When a robot's shoulder overruns, a cast dog on the arm must be stopped by a block that is replaced afterwards. Dog and backing lug both fill the ring from 161 to 236 mm radius about the shoulder axis. Angles count from a 12 mm pin at 198.5 mm radius, whose 18 mm head spans 22 to 25 mm above the frame's face. The lug starts 5° behind the pin and is 26 mm high. The dog sweeps 5 mm above the face. At the end of working travel it is 18° in front of the pin, and it may go 5.4° further. The block must take 2.6 kJ in that way. One stands at each end of travel, in opposite hands, so 3,000 are needed a year.

The way is short, so the block has to be stiff. It fills the ring from the lug to 17° before the pin, which leaves the dog 1° of free travel and 4.4° of crush, or 15 mm at mid radius. The dog sweeps 5 mm above the face, so it presses on 75 × 21 mm of the block. The mean stress must then be 2.6 kJ / (1,575 mm² × 15 mm) = 110 MPa, about the most that acetal copolymer gives at this crush. The pin's hole also weakens one end, so a crash test has to confirm it. Soft polyurethane would need a longer crush.

At 26 mm the block is too thick to mould soundly, so it is milled from plate. The 13 mm hole is loose on the pin, because the lug takes the blow and the pin only keeps the block in place. At full crush, though, the hole's front wall, 24 mm from the lug, moves 24 × 15 / 76 = 4.7 mm and can bend the pin, so the pin is changed with the block. Both faces have a 19 mm recess, 4 mm deep, for the pin's head. The same block can thus be turned over for the other end of travel.

The part in CadQuery (millimetres):

```python
"""Shoulder damper. Acetal copolymer: it stops the arm in the short way that is left before the arm strikes the lifting lug of its spring balancer.

The origin lies on the pin's axis at half the block's height, 13 above the frame's face. The shoulder axis is at x = -198.5, and the dog comes from -y.
"""

import math
import cadquery as cq

polar = lambda r, angle: (r * math.cos(math.radians(angle)), r * math.sin(math.radians(angle)))
wedge_of = lambda inner, outer, start, end: [polar(reach, angle) for reach, angle in [(inner, start), (outer, start), (outer, end), (inner, end)]]
STOP_RING = (161, 236)
DAMPER_HEIGHT = 26
STOP_PIN = 12
STOP_PIN_HEAD = (18, 3)
DAMPER_ARC = 22
PIN_ARC = 5
STOP_R = sum(STOP_RING) / 2

STOP_PIN_NECK = DAMPER_HEIGHT - STOP_PIN_HEAD[1] - 1
DAMPER_OUTLINE = [(x - STOP_R, y) for x, y in wedge_of(*STOP_RING, PIN_ARC - DAMPER_ARC, PIN_ARC)]
DAMPER_HOLE = STOP_PIN + 1  # this block lies under its pin's head
HEAD_BORE = (STOP_PIN_HEAD[0] + 1, DAMPER_HEIGHT - STOP_PIN_NECK)

block = (
    cq.Workplane("XY")
    .polyline(DAMPER_OUTLINE)
    .close()
    .extrude(DAMPER_HEIGHT / 2, both=True)
    .edges("|Z")
    .fillet(4)
)

# either may lie up
block = block.faces(">Z").workplane(origin=(0, 0, 0)).cboreHole(DAMPER_HOLE, *HEAD_BORE)
block = block.faces("<Z").workplane(origin=(0, 0, 0)).hole(*HEAD_BORE)

result = block
```
